The panel that a jet pod's rider leans on closes the frame of a reclining seat back, and must let air and rain through. Measured up the back from its foot and across from the middle, a 19 mm aluminium tube frames it on three sides, with its centreline 295 mm out at the foot, drawing in towards a top at 731 mm through corners of 190 mm radius, and standing about 27 mm further forward at the foot's edges than the middle; two upright spars at 204 mm out and two cross ribs at 150 and 470 mm up support it from behind, and a headrest 344 mm wide is bonded on from 432 to 608 mm up. A 12 g landing presses the rider's trunk into it with about 3 kN over 400 x 500 mm, and twelve are built a year.

3 kN over 400 × 500 mm is 15 kPa, which would dish a thin flat sheet. Rolled hollow towards the rider, the same sheet works in tension. With a 1,600 mm radius and 1.52 mm of 5052-H32, the stress is 0.015 × 1,600 / 1.52 = 16 MPa, or about 20 MPa between the holes. That radius also brings the edges 26 mm forward, level with the tube.

The outline follows the inside of the tube, about 572 mm wide at the foot and 721 mm high, so it can be welded all along.

Holes of 5 mm in staggered rows, 25 mm apart in each row, let air and water through. They are cut in the flat with the outline, then the sheet is rolled. A border of at least 6.5 mm stays plain for the weld, and all but the rim of the area under the headrest is left closed for the glue.

The model, in CadQuery:

```python
"""Backrest."""

import math
import cadquery as cq

SHEET = 1.52
HOLE_D = 5
BACK_R = 1600
RIM_TUBE, RIM_BEND = (19.05, 1.2), 190
RIM_CORNERS = ((295.5, 0, 26.7), (230, 730.5, 13.6), (0, 731, -2.6))  # across, along and ahead of the back
BACK_BORDER = 9
BACK_HOLE_PITCH = 25  # along a row; the rows lie half of it apart
HEADREST_S = (432, 608)
HEADREST_HALF = 172
HEADREST_CORNER = 72
PLAN_DEPTH = 200  # of the prisms over the plans, half of it to each side


def stagger(area, pitch):
    """The centres of the perforations that lie inside a flat area."""
    inner = area.solids().val()
    box = inner.BoundingBox()
    rows = range(int(2 * box.ymin / pitch) - 1, int(2 * box.ymax / pitch) + 2)
    columns = range(-int(box.xmax / pitch) - 1, int(box.xmax / pitch) + 1)
    centres = [((i + j % 2 / 2) * pitch, j * pitch / 2) for j in rows for i in columns]
    return [c for c in centres if inner.isInside(cq.Vector(*c, 0))]


def perforate(body, places, depth):
    punch = cq.Solid.makeCylinder(HOLE_D / 2, depth + 2, cq.Vector(0, 0, -depth - 1))
    return cq.Workplane(obj=body.solids().val().cut(*[punch.moved(p) for p in places]))


def back_plan(border=0):
    """A prism over the back's sheet from ahead, less a border; it lies inside the rim tube."""
    gap = RIM_TUBE[0] / 2 + 0.02
    foot, shoulder = (cq.Vector(*p) for p in RIM_CORNERS[:2])
    end = foot + (foot - shoulder).normalized() * gap
    right = [(end.x, end.y), RIM_CORNERS[1][:2]]
    points = [*right, RIM_CORNERS[2][:2], *[(-x, s) for x, s in right[::-1]]]
    centre = cq.Wire.makePolygon([cq.Vector(x, s, 0) for x, s in points], close=True)
    centre = centre.fillet2D(RIM_BEND, [v for v in centre.Vertices() if v.Y > 0])
    return (
        cq.Workplane(obj=centre)
        .toPending()
        .offset2D(-gap - border, "intersection")
        .extrude(PLAN_DEPTH)
        .translate((0, 0, -PLAN_DEPTH / 2))
    )


def headrest_plan(shrunk=0):
    low, high = HEADREST_S
    return (
        cq.Workplane(origin=(0, (low + high) / 2, 0))
        .box(2 * (HEADREST_HALF - shrunk), high - low - 2 * shrunk, PLAN_DEPTH)
        .edges("|Z")
        .fillet(HEADREST_CORNER - shrunk)
    )


def back_blank():
    # the cylinder that the back is rolled to lies on the rider's side
    roll = (
        cq.Workplane("XZ", origin=(0, -100, BACK_R))
        .circle(BACK_R + SHEET)
        .circle(BACK_R)
        .extrude(-1000)
    )
    return back_plan().intersect(roll)


def back_perforations():
    """Their centres in the flat; under the headrest there are none but a few within 5 mm of its edge."""
    covered = headrest_plan(HOLE_D).solids().val()
    centres = stagger(back_plan(BACK_BORDER), BACK_HOLE_PITCH)
    return [c for c in centres if not covered.isInside(cq.Vector(*c, 0))]


def on_roll(x, s):
    """The place on the back's face that a point of its flat comes to."""
    angle = -math.degrees(x / (BACK_R + SHEET / 2))
    return (
        cq.Location((0, s, BACK_R))
        * cq.Location((0, 0, 0), (0, 1, 0), angle)
        * cq.Location((0, 0, -BACK_R))
    )


def make_backrest():
    return perforate(back_blank(), [on_roll(*c) for c in back_perforations()], SHEET)


result = make_backrest()
```
